Three screws hold the control knob of a vacuum pump, at the bottom of deep wells. Design the cap that hides them. Origin: the knob's axis; x points to an air filter.
- Lie flush in a recess 1.5 mm deep. Its outline is the polygon (32, 0), (20, ±24), (0, ±9.5), (-25.5, ±8), with corner radii 26, 6, 25 and 7.4, drawn in by 2.8 mm.
- The recess ends at x = 18.2, and goes round a boss of radius 7.1 at (18, 0). The filter on this boss must stay free, as air enters there.
- The wells are at (-17, 0) and (13.5, ±10.5), 6.4 mm wide and straight for the first 3 mm.
- Hold by itself, yet come out, once a year at most, when the knob is taken off, and go back in.
- It is touched with gloves, at 5 to 40 °C.
- Make 3,000 a year.

Since the cap comes out for service and goes back, it is held by squeeze alone, without glue or catches. TPE suits that: it gives way in the wells and springs back.

The plate is 1.5 thick, flush with the knob, and 0.2 smaller than the recess all round. It stops at the filter's boss, so the air inlet stays open.

Three pegs, 3 long, fill the straight part of the wells. Each is 6.5 across, with four small ribs that reach 6.9. In a 6.4 well the ribs are squeezed by 0.25 a side, while the peg itself is only 0.1 over. So the grip comes from narrow ribs that deform easily, and a well slightly off size still holds.

The pegs are hollow, with a 4 mm hole from below. So they can yield inward, and the injection moulded top sinks far less above them than over solid pegs. Faint rings may still show, as their wall of 1.25 is 0.83 of the plate's 1.5, and only up to about 0.6, or 0.9 mm, is a top free of them. A grained top hides them.

The part in CadQuery (millimetres):

```python
"""Knob cap."""

import cadquery as cq

CAP_T = 1.5
WELL_D = 6.4
KNOB_SCREWS = [(-17, 0), (13.5, 10.5), (13.5, -10.5)]
FILTER_X = 18
KNOB_OUTLINE = [(32, 0, 26), (20, 24, 6), (0, 9.5, 25), (-25.5, 8, 7.4), (-25.5, -8, 7.4), (0, -9.5, 25), (20, -24, 6)]


def outline(points):
    """A closed wire from corners (x, y, radius)."""
    wire = cq.Wire.makePolygon([cq.Vector(x, y, 0) for x, y, r in points], close=True)
    for x, y, r in points:
        corner = cq.selectors.NearestToPointSelector((x, y, 0)).filter(wire.Vertices())
        wire = wire.fillet2D(r, corner)
    return wire


def knob_outline(inset):
    return outline(KNOB_OUTLINE).offset2D(-inset)[0]


cap = (
    cq.Workplane("XY")
    .newObject([knob_outline(3)])
    .toPending()
    .extrude(CAP_T)
    .cut(cq.Workplane("XY").center(FILTER_X, 0).circle(7.3).extrude(CAP_T))
    .cut(cq.Workplane("XY").center(FILTER_X + 10, 0).rect(20, 60).extrude(CAP_T))
    .edges("|Z")
    .edges(">X")
    .fillet(1)
)

# ribbed pegs, pressed into the wells
pegs = cq.Workplane("XY").pushPoints(KNOB_SCREWS).circle((WELL_D + 0.1) / 2).extrude(-3)
for size in ((WELL_D + 0.5, 1.2), (1.2, WELL_D + 0.5)):
    ribs = cq.Workplane("XY").pushPoints(KNOB_SCREWS).rect(*size).extrude(-3).edges("|Z").fillet(0.5)
    pegs = pegs.union(ribs)
pegs = pegs.cut(cq.Workplane("XY").pushPoints(KNOB_SCREWS).circle((WELL_D - 2.4) / 2).extrude(-3))

result = cap.union(pegs)
```
